- Shaft of a direct-drive mower blade: 2,500 rpm, 0.42 N·m, 0.8 at peak.
- Datum: the shaft's axis, z = 0 at the blade's top, +z up.
- Blade hub: 12 mm bore, from z -1.5 to 22, driven by a 4 x 4 x 10 key between z 11 and 21. An M5 screw with a washer draws it up from below against the lower bearing.
- Lower bearing 6001 (12 x 28 x 8), z 22 to 30: locates the shaft.
- Rotor: a bonded ring, 26 mm bore, z 38 to 56.
- Upper bearing 608 (8 x 22 x 7), z 64 to 71: free to slide in its housing, pressed down by a 30 N wave washer.
- Wet clippings at the lower end.
- 3,000 a year.

Torque hardly matters here: 0.8 N·m on 12 mm is a few MPa. Bearings and rotor set the main diameters. I turn the shaft from stainless 303, which cuts freely and stands wet clippings, from both ends in collets.

It steps up to a collar and down again, so each part goes on from its own end. The 6001 seats on 12 mm against a 16 mm shoulder. A 28 mm collar at z 36 to 38 stops the rotor, whose seat is 0.03 mm under its bore for the adhesive. Above that the shaft narrows to 11 mm, which gives the 608 its shoulder, and then to 8 mm. Both bearing seats are 0.008 mm oversize for a light press.

The lower end stops at z -1, half a millimetre inside the hub. The washer therefore bears on the hub and clamps it to the bearing. The M5 thread is 11.5 mm deep, and the key's seat is milled 2.5 mm deep.

The part in CadQuery (millimetres):

```python
"""Spindle."""

import cadquery as cq

K5 = 0.004  # a bearing's seat on a shaft, over the radius
BLADE_T = 1.5
SPINDLE_D = 12
SPINDLE_END = 0.5 - BLADE_T
SPINDLE_THREAD = 11.5
LOWER_BEARING_Z = 22
UPPER_BEARING_Z = 64
STATOR_Z = 40
STATOR = (50, 14, 22, 35, 26)  # outside, stack, over the windings, bore, rotor's bore
KEY = 4
KEY_SEAT = 2.5
KEY_Z = (11, 21)


def turned(profile):
    """A section (r, z), revolved about z."""
    return cq.Workplane("XZ").polyline(profile).close().revolve(360, (0, 0, 0), (0, 1, 0))


def tapped(d, pitch, depth):
    """A blind thread, with its core hole drilled three pitches further."""
    core = round(d - pitch, 1)
    bottom = depth + 3 * pitch
    return turned([(0, 0), (d / 2, 0), (d / 2, depth), (core / 2, depth), (core / 2, bottom), (0, bottom + 0.3 * core)])


def spindle_section():
    r, rotor, shoulder = SPINDLE_D / 2, STATOR[4] / 2 - 0.015, LOWER_BEARING_Z + 8
    return [
        (0, SPINDLE_END),
        (r - 0.01 - 0.5, SPINDLE_END),
        (r - 0.01, SPINDLE_END + 0.5),
        (r - 0.01, LOWER_BEARING_Z - 0.5),
        (r + K5, LOWER_BEARING_Z),
        (r + K5, shoulder),
        (8, shoulder),
        (8, STATOR_Z - 4),
        (14, STATOR_Z - 4),
        (14, STATOR_Z - 2),
        (rotor, STATOR_Z - 2),
        (rotor, STATOR_Z + 16 - 0.5),
        (rotor - 0.5, STATOR_Z + 16),
        (5.5, STATOR_Z + 16),
        (5.5, UPPER_BEARING_Z),
        (4 + K5, UPPER_BEARING_Z),
        (4 + K5, UPPER_BEARING_Z + 7 - 0.5),
        (4 + K5 - 0.5, UPPER_BEARING_Z + 7),
        (0, UPPER_BEARING_Z + 7),
    ]


def key_seat():
    z0, z1 = KEY_Z
    return (
        cq.Workplane("YZ", origin=(SPINDLE_D / 2 - KEY_SEAT, 0, (z0 + z1) / 2))
        .slot2D(z1 - z0, KEY, 90)
        .extrude(KEY)
    )


result = (
    turned(spindle_section())
    .cut(tapped(5, 0.8, SPINDLE_THREAD).translate((0, 0, SPINDLE_END)))
    .cut(key_seat())
)
```
